All control units of a tracked carrier are wired on the bench on one support, which is screwed to a cabinet's floor before the cabinet's shell is lowered over it. The datum is on the cabinet's floor, at its middle across and near its middle lengthwise; across counts positive towards the door.

- Floor: four M5 threads, at -20 and 55 across, 140 mm ahead of the datum and 140 mm behind it. Flanges on the floor begin 156 mm ahead of it and 159 mm behind.
- Back wall at -93.8, door seal's ledge at 78.8, roof 228.8 mm up.
- Motor driver 170 x 116 x 42 mm, 1 kg, screws 184 mm apart; it sheds heat.
- Control board 100 x 70 mm, holes 92 x 62 mm.
- Contactor, converter, fuse, relay and resistor, each up to 56 x 48 mm, with two M4 screws.
- Radio receiver 47 x 26 mm.
- Jolts of 5 g. 50 a year.

Laid flat, the units would cover 350 of the 440 cm² that a flat tray offers and leave too little room for cables and screws, so the tray is an L: a floor and an upright along the back wall, facing the door. It is 3 mm aluminium 5052, laser-cut and folded once, which also spreads the driver's heat.

It is 300 mm long, to fit between the flanges, and 215 mm high, which leaves 13.8 mm under the roof. The upright's back stands 10.8 mm off the wall. The studs are pressed in from behind and below and need flush heads, as the tray lies flat on the cabinet's floor. The floor ends at 66 mm, clear of the door's ledge.

The driver goes high on the upright, with the board and the receiver below it. The five smaller units stand on the floor. With 1.2 kg on the upright, 150 mm up, and the upright's own 0.5 kg at half its height, a 5 g jolt makes 11.5 N m at the fold: 26 MPa over the 300 mm length.

Pressed studs and standoffs let the screwed units and the board be changed from the door side. Four 5.5 mm holes take the floor screws.

CAD program (OpenSCAD, mm):

```openscad
// Controller tray.

$fn = 96;
eps = 0.1;

BOTH = [1, -1];
CLEARANCE_M5 = 5.5;
HOUSING_TOP = 345;
TRAY_Y = -222;
TRAY_LENGTH = 300;
TRAY_T = 3;
TRAY_U = [-80, 66];
TRAY_TOP = 560;
TRAY_SCREWS = [for (u = [-20, 55], way = BOTH) [u, TRAY_Y + way * 140]];

// name, seat, place, pitch of its two screws
UNITS = [
    ["Motor driver", "upright", [-265, 496], 184],
    ["Contactor", "floor", [-25, -130], 70],
    ["Control fuse", "floor", [36, -128], 52],
    ["Converter", "floor", [30, -310], 66],
    ["Precharge relay", "floor", [18, -215], 44],
    ["Precharge resistor", "floor", [50, -215], 42]
];
STUD_HOLE = 4;
BOARD_AT = [-312, 394];
BOARD_HOLES = [92, 62];
BOARD_SCREWS = [for (a = BOTH, b = BOTH)
    BOARD_AT + [a * BOARD_HOLES[0], b * BOARD_HOLES[1]] / 2];
STANDOFF_HOLE = 4.2;

// The screws of all units on a seat, in the terms of the units' places.
function unit_screws(seat) = [
    for (unit = UNITS) if (unit[1] == seat)
        for (way = BOTH)
            unit[2] + way * unit[3] / 2 * (seat == "upright" ? [1, 0] : [0, 1])
];

// A rectangle from the origin, with its corner there rounded.
module rounded_corner(size, r) {
    hull() {
        translate([r, r]) circle(r);
        polygon([[0, size[1]], [size[0], 0], size]);
    }
}

// The section of a bent sheet, with inside radius r.
module folded(size, t, r) {
    difference() {
        rounded_corner(size, r + t);
        translate([t, t]) rounded_corner(size, r);
    }
}

module tray_section() {
    translate([TRAY_U[0] - TRAY_T, 0])
        folded([TRAY_U[1] - TRAY_U[0] + TRAY_T, TRAY_TOP - HOUSING_TOP], TRAY_T, TRAY_T);
}

module floor_holes(spots, d) {
    for (p = spots)
        translate([p[0], p[1] - TRAY_Y, -eps])
            cylinder(d = d, h = TRAY_T + 2 * eps);
}

module upright_holes(spots, d) {
    for (p = spots)
        translate([TRAY_U[0] - TRAY_T - eps, p[0] - TRAY_Y, p[1] - HOUSING_TOP])
            rotate([0, 90, 0])
                cylinder(d = d, h = TRAY_T + 2 * eps);
}

difference() {
    rotate([90, 0, 0])
        linear_extrude(TRAY_LENGTH, center = true)
            tray_section();

    floor_holes(TRAY_SCREWS, CLEARANCE_M5);
    floor_holes(unit_screws("floor"), STUD_HOLE);
    upright_holes(unit_screws("upright"), STUD_HOLE);
    upright_holes(BOARD_SCREWS, STANDOFF_HOLE);
}
```
